Halfway along a conveyor bed the returning belt rests on one roller, and this part holds either end of it under the side frame. Measured from the frame's underside and inner face, it meets two 11 mm holes 57.15 mm apart along the bed and 22.2 mm outside that face; midway between them it holds an 11.11 mm hexagon axle 42 mm down, and a finger guard's tongue, 20 × 3.04 mm, with its middle 70.5 mm down. At the right-hand end, seen along the flow of the goods, that tongue is welded in; at the left it lies loose. To track the belt, each end must slide 4 mm either way along the bed and take the guard with it; the load is about 26 N an end, the place is indoors and dry, and 600 are needed a year.

Half the weight of belt, roller and guard is (2.2 + 1.5 + 1.7) × 9.81 / 2 = 26 N, so position and adjustment shape this part, not strength. It is 3.04 mm S235 sheet, laser cut with one fold.

The flange turns outward to reach the frame's holes. Its two slots are 11 mm wide and 19 mm long, which gives the M10 bolts the 4 mm of travel either way. Moving one end by 4 mm over the 457 mm width skews the roller by half a degree.

The web hangs 76 mm down and narrows from 110 mm at the top to 38 mm at the foot. Its hexagon hole, 11.5 mm across flats, keeps the axle from turning. Below it, a slot of 21.6 × 3.8 mm takes the guard's tongue with 0.8 mm of play, so the guard follows the roller. At the right the weld takes up that play, and the hanger turns with the guard. With the two ends moved 4 mm opposite ways that is one degree, or 1 mm over the 57.15 mm between its bolts; the 11 mm slots and the frame's 11 mm holes together leave them 2 mm. The bolts at both ends are therefore loosened before either end is moved.

The part is symmetrical along the bed, so one piece serves both sides.

The part in CadQuery (millimetres):

```python
"""Return hanger. Hangs under the channel; its slots let the return roller be skewed for tracking."""

import math
import cadquery as cq

INCH = 25.4
GAUGE = 3.04  # 11 gauge
BEND = 2 * GAUGE  # outside radius
HOLE_M10 = 11
CHANNEL_H = 108
BOTTOM_V = -CHANNEL_H / 2
FLANGE_W = 1.625 * INCH
BOLT_OUT = 0.875 * INCH  # the line of the holes in all flanges
HEX_PLAY = 0.4  # hex roller frame: holes of 11.5 for the 7/16 in axle
HANGER_BOLTS = (57 * INCH, 59.25 * INCH)
RETURN_Y, RETURN_V = sum(HANGER_BOLTS) / 2, -96
HANGER_L, HANGER_TIP, HANGER_H, HANGER_SLOT = 110, 38, 76, 8
RETURN_GUARD_V = -126
TONGUE_W = 20
TONGUE_PLAY = 0.8
CARRIER_HEXAGON = 7 / 16 * INCH


def flange(start, end, height, t=GAUGE):
    """A bend and its leg. The web lies on z = 0 to the left of the edge from start to end; the leg rises to height."""
    start, end = cq.Vector(*start), cq.Vector(*end)
    along, length = (end - start).normalized(), (end - start).Length
    section = cq.Plane(origin=end, xDir=along.cross(cq.Vector(0, 0, 1)), normal=along * -1)
    s = math.sqrt(0.5)
    return (
        cq.Workplane(section)
        .moveTo(0, 0)
        .threePointArc((2 * t * s, 2 * t * (1 - s)), (2 * t, 2 * t))
        .lineTo(2 * t, height)
        .lineTo(t, height)
        .lineTo(t, 2 * t)
        .threePointArc((t * s, t * (2 - s)), (0, t))
        .close()
        .extrude(length)
    )


half = HANGER_L / 2
web = (
    cq.Workplane("XY")
    .polyline([(-half, -BEND), (-half, -3 * BEND), (-HANGER_TIP / 2, -HANGER_H), (HANGER_TIP / 2, -HANGER_H), (half, -3 * BEND), (half, -BEND)])
    .close()
    .moveTo(0, RETURN_V - BOTTOM_V)
    .polygon(6, (CARRIER_HEXAGON + HEX_PLAY) / math.cos(math.pi / 6))
    .moveTo(0, RETURN_GUARD_V + GAUGE / 2 - BOTTOM_V)
    .rect(TONGUE_W + 2 * TONGUE_PLAY, GAUGE + TONGUE_PLAY)
    .extrude(GAUGE)
)
slots = (
    cq.Workplane("XZ")
    .pushPoints([(y - RETURN_Y, BOLT_OUT) for y in HANGER_BOLTS])
    .slot2D(HANGER_SLOT + HOLE_M10, HOLE_M10)
    .extrude(BEND)
)
hanger = web.union(flange((half, -BEND), (-half, -BEND), FLANGE_W)).cut(slots)

result = hanger
```
